- Job: lifts two video transmitter rails off a quadcopter's floor and keeps them parallel while they are screwed down.
- Datum: centre of the transmitter pattern, z up from the floor, mm.
- Left rail's footprint, mirrored for the right: (13.7, ±8.9), (17.9, ±12.9), (17.9, ±17), (15.9, ±19.4), (13.8, ±19.4), (7.2, ±12.6). The rails are 5 thick.
- Rail screws: M2 × 8 from below at (±10.4, ±5), through a 2.5 floor. They need 2.5 of thread in the rail and mustn't go deeper than 4.
- Transmitter screws pass through on squares of 30.5 (M3), 25.5 and 20 (M2).
- Air should rise between the rails from a vent in the floor.
- Load: clamping only. Warm from the transmitter; outdoors.
- 800 needed yearly.

The screws set the thickness. An 8 mm screw less the 2.5 mm floor leaves 5.5 mm, and 2.5 to 4 mm of it may enter the rail, so the spacer can be 1.5 to 3 mm. I take 2 mm, which puts 3.5 mm into the rail.

Under each rail the spacer copies the footprint, so the clamp load goes straight through. Three rungs, 5, 3.6 and 5 mm wide, join the two sides and leave gaps for air. They stand 4.2 mm high between the rails with 0.2 mm of play at each end. That locates the rails by 2.2 mm of their height.

Sintered PA12 suits a small stepped piece at this volume and needs no mould. Holes are 3.4 and 2.4 mm to allow for the process. At that size only 0.6 mm would remain between the 30.5 and 25.5 mm patterns' holes, too thin to print, so a slot joins each pair.

The model, in FreeCAD:

```python
"""Rail spacer."""

import math

import FreeCAD as App
import Part
from FreeCAD import Vector

SPACER_T = 2
M3_LOOSE, M2_LOOSE, PLAY = 3.4, 2.4, 0.2  # in moulded and printed pieces
OUTER_R = 0.8
INNER_R = 1.2
VIDEO_PATTERNS = (30.5, 25.5, 20)  # video transmitter patterns: M3, M2, M2, all clear through floor, spacer and rails
RAIL_INNER_X = 7.2
RAIL_HALF = [(13.7, 8.9), (17.9, 12.9), (17.9, 17), (15.9, 19.4), (13.8, 19.4), (RAIL_INNER_X, 12.6)]
RAIL_INSERT_AT = (10.4, 5)
RUNGS, RUNG_H = [(-9.8, 5), (0, 3.6), (9.8, 5)], 4.2  # place and width


def outline(corners, outer, inner):
    """A face through the counterclockwise corners, rounded by outer where they point out and by inner where they point in."""
    points = [Vector(x, y, 0) for x, y in corners]
    arcs = []
    for k, point in enumerate(points):
        to_last = (points[k - 1] - point).normalize()
        to_next = (points[(k + 1) % len(points)] - point).normalize()
        points_out = to_next.cross(to_last).z > 0
        radius = outer if points_out else inner
        half_angle = to_last.getAngle(to_next) / 2
        setback = radius / math.tan(half_angle)
        middle = (to_last + to_next).normalize() * (radius / math.sin(half_angle) - radius)
        arcs.append((point + to_last * setback, point + middle, point + to_next * setback))
    edges = []
    for k, (start, middle, end) in enumerate(arcs):
        edges.append(Part.Arc(start, middle, end).toShape())
        edges.append(Part.LineSegment(end, arcs[(k + 1) % len(arcs)][0]).toShape())
    return Part.Face(Part.Wire(edges))


def block(xs, ys, zs):
    """A box between these limits."""
    return Part.makeBox(xs[1] - xs[0], ys[1] - ys[0], zs[1] - zs[0], Vector(xs[0], ys[0], zs[0]))


def keyhole():
    """The M3 hole at the origin, with an M2 slot along -x to the next pattern's hole."""
    r, w = M3_LOOSE / 2, M2_LOOSE / 2
    neck = -math.sqrt(r**2 - w**2)
    end = -(VIDEO_PATTERNS[0] - VIDEO_PATTERNS[1]) / 2 * math.sqrt(2)
    wire = Part.Wire([
        Part.Arc(Vector(neck, -w, 0), Vector(r, 0, 0), Vector(neck, w, 0)).toShape(),
        Part.LineSegment(Vector(neck, w, 0), Vector(end, w, 0)).toShape(),
        Part.Arc(Vector(end, w, 0), Vector(end - w, 0, 0), Vector(end, -w, 0)).toShape(),
        Part.LineSegment(Vector(end, -w, 0), Vector(neck, -w, 0)).toShape(),
    ])
    return Part.Face(wire).extrude(Vector(0, 0, SPACER_T))


RAIL_HOLES = [[(pitch / 2, side * pitch / 2) for side in (1, -1)] for pitch in VIDEO_PATTERNS]
RAIL_INSERTS = [RAIL_INSERT_AT, (RAIL_INSERT_AT[0], -RAIL_INSERT_AT[1])]
RAIL_OUTLINE = [(x, -y) for x, y in RAIL_HALF[::-1]] + RAIL_HALF

rail = outline(RAIL_OUTLINE, OUTER_R, INNER_R).extrude(Vector(0, 0, SPACER_T))
for x, y in RAIL_HOLES[2] + RAIL_INSERTS:
    rail = rail.cut(Part.makeCylinder(M2_LOOSE / 2, SPACER_T, Vector(x, y, 0)))
for x, y in RAIL_HOLES[0]:  # the two outer holes run together, where the web would be too thin to print
    hole = keyhole()
    hole.Placement = App.Placement(Vector(x, y, 0), App.Rotation(Vector(0, 0, 1), 45 if y > 0 else -45))
    rail = rail.cut(hole)

rungs = []
for y, width in RUNGS:
    for x, height in ((RAIL_INNER_X + OUTER_R, SPACER_T), (RAIL_INNER_X - PLAY, RUNG_H)):
        rungs.append(block((-x, x), (y - width / 2, y + width / 2), (0, height)))

spacer = rail.multiFuse([rail.mirror(Vector(0, 0, 0), Vector(1, 0, 0))] + rungs).removeSplitter()

result = spacer
Part.show(result)
```
